In a PCR instrument, sample or cleaning fluid spilled on the heated block must not run down to the electric modules under it. This part closes the gap between the block and the plastic frame around it.

- The block's raised middle is 110 x 74 mm. Round its foot is a flat step, 118 x 81 mm outside.
- The frame's lip lies over that step, parallel to it and 1.0 mm above. Its opening is 110.6 x 74.6 mm.
- Below the lip, the frame's long walls are 81.4 mm apart.
- The lip is only 1.8 mm thick, so the seal must not push hard on it.
- The block cycles between 4 and 100 °C.
- Fluids: water-based samples and 70% ethanol.
- Quantity: 400 a year.

The seal has to fill a 1.0 mm gap without bending a thin lip. Solid rubber hardly changes volume and would push back hard, so I use closed-cell silicone foam. Its cells give way, yet they don't soak up liquid. Silicone stands 100 °C and ethanol.

The sheet is 1.5 mm thick and is squeezed to 1.0 mm, a third of its height.

The ring's outside matches the step at 118 x 81 mm, which leaves 0.2 mm to each long wall. Its opening is 110.6 x 74.6 mm, 0.3 mm clear of the raised middle, so it drops over the block without stretching. That makes the band 3.7 mm wide at the ends and 3.2 mm along the sides.

It is cut in one piece, because a joint would be a place to leak. A laser cuts it straight from sheet, so 400 a year need no tool.

The model, in CadQuery:

```python
"""Block gasket. It lies on the step round the block's foot, against spills; drawn before it is squeezed."""

import cadquery as cq

BOSS = (110, 74)
BLOCK_FLANGE = (118, 81)
BLOCK_GASKET = 1.5

t = BLOCK_GASKET

opening = cq.Workplane("XY").box(BOSS[0] + 0.6, BOSS[1] + 0.6, t, centered=(True, True, False)).edges("|Z").fillet(1)

result = (
    cq.Workplane("XY")
    .box(*BLOCK_FLANGE, t, centered=(True, True, False))
    .edges("|Z")
    .fillet(3)
    .cut(opening)
)
```
